Two of the four rotors on a 67 g toy quadcopter turn clockwise, seen from above, and need this propeller; that makes 200,000 a year. The datum is the flat top of the motor's housing, on the shaft axis. A plain steel shaft, 1.0 mm in diameter, ends 4.0 mm above it. The propeller turns in a foam duct with a 56.6 mm bore. The motor gives 1.0 mN·m continuously and 1.5 mN·m at its peak, at up to 34,000 rpm. Hovering takes 17 g of lift, and about 35 g is wanted at full throttle. Blades will strike floors and furniture. Owners change propellers by hand, and must be able to tell this one from the anticlockwise kind.

A blade that hits furniture should bend rather than snap, so this is polypropylene, injection moulded in one piece.

At 53 mm across, two blades leave 1.8 mm to the duct at each tip. Their pitch falls from 23° at the root to 7.5° at the tip, as the blade's speed rises outward. The chord is widest, 6.4 mm, at half radius. A flat underside, round nose and 0.2 mm tail edge make a simple aerofoil. I estimate 36 g of thrust at full throttle, to be tested.

The hub is 4 mm across and runs 0.7 mm above the housing, so 3.3 mm of shaft enters it. The bore is 0.99 mm with three flats on a 0.91 mm circle. The shaft crushes the flats, which gives a push fit with no screw or glue. A small raised pip on each blade marks the clockwise hand.

CAD program (build123d, mm):

```python
"""Propeller CW. The hand is the way it turns, seen from above.
z = 0 is the hub's underside, 0.7 mm above the top of the motor's housing."""

import math
from build123d import *

SHAFT_OUT = 5  # above the motor itself
PROP_D, HUB_D, HUB_H = 53, 4, 6.2
HUB_BORE, HUB_GRIP = 0.99, 0.91  # the bore, and the circle inside its three flats
HUB_GAP = 0.7  # above the motor's housing
BLADE_Z, BLADE_EDGE = 2.9, 0.2
BLADE_NOSE, BLADE_TAIL = 0.2, 0.35  # shares of the chord over which the back falls to the edges
BLADE_ROWS = [(1, 2.7, 23, 1.1), (4.5, 3.8, 22, 0.95), (9, 5.7, 17.5, 0.85), (13.5, 6.4, 13.5, 0.8), (18, 6.1, 10.5, 0.8), (22.5, 5.1, 8.5, 0.75), (PROP_D / 2, 3.5, 7.5, 0.7)]
PIP_D, PIP_H, PIP_R = 1.3, 0.3, 7.5  # a pip marks the clockwise propellers, and the frame's arms that carry them
POD_SHOULDER = 1  # the housing's thickness over the motor
STANDING = (Align.CENTER, Align.CENTER, Align.MIN)


def blade_slope(row, hand):
    return math.tan(math.radians(row[2])) * (1 if hand == "CCW" else -1)


def blade_section(row, hand):
    """A flat-bottomed aerofoil with a round nose and a fine tail; the higher edge leads."""
    r, chord, _, thickness = row
    slope = blade_slope(row, hand)

    def point(back, z):
        y = math.copysign(chord, slope) * (0.5 - back)
        return Vector(r, y, BLADE_Z + slope * y + z)

    corners = [point(0, BLADE_EDGE), point(0, 0), point(1, 0), point(1, BLADE_EDGE)]
    crown = [point(1 - BLADE_TAIL, thickness), point(BLADE_NOSE, thickness)]
    tail = Edge.make_bezier(corners[-1], point(1 - 0.4 * BLADE_TAIL, thickness), crown[0])
    nose = Edge.make_bezier(crown[1], point(0.01, thickness), corners[0])
    return Wire([*(Edge.make_line(p, q) for p, q in zip(corners, corners[1:])), tail, Edge.make_line(*crown), nose])


hand = "CW"

with BuildPart() as propeller:
    Cylinder(HUB_D / 2, HUB_H, align=STANDING, rotation=(0, 0, 90))
    fillet(propeller.edges().group_by(Axis.Z)[-1], 1.1)
    with PolarLocations(0, 2):
        add(Solid.make_loft([blade_section(row, hand) for row in BLADE_ROWS]))
    if hand == "CW":
        with Locations((0, 0, BLADE_Z + 0.4)), PolarLocations(PIP_R, 2):
            Cylinder(PIP_D / 2, BLADE_ROWS[2][3] + PIP_H - 0.4, align=STANDING)
    # The 1 mm shaft crushes three flats and bottoms in the bore
    with BuildSketch():
        Circle(HUB_BORE / 2)
        RegularPolygon(HUB_GRIP / 2, 3, major_radius=False, mode=Mode.INTERSECT)
    extrude(amount=SHAFT_OUT - POD_SHOULDER - HUB_GAP, mode=Mode.SUBTRACT)
    Cone(HUB_BORE / 2 + 0.3, HUB_GRIP / 2 - 0.05, 0.4, align=STANDING, mode=Mode.SUBTRACT)

result = propeller.part
```
